Background: a driverless truck's power electronics hang on a 12 mm steel bulkhead, which also has to take their heat. This part goes between them. Positions are (across, up) in mm from the lower left bulkhead thread.
- Bulkhead: M6 threads at (0, 0), (185, 0), (0, 307) and (250, 307), on bare flat steel.
- Traction driver, 180 x 150: centre (95, 90), screws 164 x 134 apart. It loses about 80 W.
- Four fuses and contactors: centres at 22, 92, 162 and 232 across, 240 up, with screws 92 apart vertically.
- Bus bar: centre (52, 365), screws 108 apart.
- Steering driver, 130 x 76: centre (192, 365), screws 118 apart.
- All use M5 x 10 screws through 4 mm feet, fitted from the front.
- Free room: -17 to 268 across, -22 to 418 up, where the heads of a row of M12 screws begin.
- Quantity: 300 a year.

Heat decides the material. Aluminium 6061 spreads the traction driver's 80 W sideways, so that it enters the poorly conducting steel over about 0.1 m² and not just under the driver's foot. The plate stays bare and flat on both faces, since paint would hinder the heat.

Thickness follows from the screws: M5 x 10 through a 4 mm foot leaves 6 mm of thread, and an 8 mm plate holds that without the tips touching the bulkhead. Sixteen M5 threads take all the units from the front, and four 6.6 mm holes match the bulkhead.

The outline is 274 mm wide across the upper rows. Below 185 mm up only the traction driver needs support, so there the plate narrows to 209 mm. It is laser-cut and tapped in a jig, with no milling.

The model, in CadQuery:

```python
"""Driver plate. Spreads the drivers' heat into the bulkhead.

x runs to the right from the truck's middle and y up from the floor, so the lower left bulkhead thread lies at (-80, 585).
The back lies on the bulkhead at z = 0.
"""

import cadquery as cq

CLEAR = {3: 3.4, 4: 4.5, 5: 5.5, 6: 6.6, 8: 9, 10: 11, 12: 13.5}
DRIVER_PLATE_T = 8
DRIVER_PLATE_SCREWS = [(-80, 585), (105, 585), (-80, 892), (170, 892)]
TRACTION_DRIVER, TRACTION_HOLES = (15, 675), (164, 134)
STEER_DRIVER, STEER_HOLES = (112, 950), (118, 0)
MINUS_BAR, MINUS_HOLES = (-28, 950), (108, 0)
SWITCH_Z = 825
SWITCH_U = -58
SWITCH_STEP = 70
SWITCH_HOLES = (0, 92)
BOTH = (-1, 1)


def grid(dx, dy, about=(0, 0)):
    """The corners of a rectangle, or the ends of a line."""
    return sorted({(about[0] + i * dx / 2, about[1] + j * dy / 2) for i in BOTH for j in BOTH})


SWITCHES = [(SWITCH_U + k * SWITCH_STEP, SWITCH_Z) for k in range(4)]  # main fuse, main contactor, pump contactor, steering fuse
POWER_SCREWS = [*grid(*TRACTION_HOLES, TRACTION_DRIVER), *grid(*STEER_HOLES, STEER_DRIVER), *grid(*MINUS_HOLES, MINUS_BAR),
                *[point for at in SWITCHES for point in grid(*SWITCH_HOLES, at)]]

plate = (
    cq.Workplane("XY")
    .polyline([(-92, 573), (117, 573), (117, 770), (182, 770), (182, 992), (-92, 992)])
    .close()
    .extrude(DRIVER_PLATE_T)
    .edges("|Z")
    .fillet(6)
    .faces(">Z")
    .workplane(origin=(0, 0, 0))
    .pushPoints(DRIVER_PLATE_SCREWS)
    .hole(CLEAR[6])
    .faces(">Z")
    .workplane(origin=(0, 0, 0))
    .pushPoints(POWER_SCREWS)
    .hole(5)
)

result = plate
```
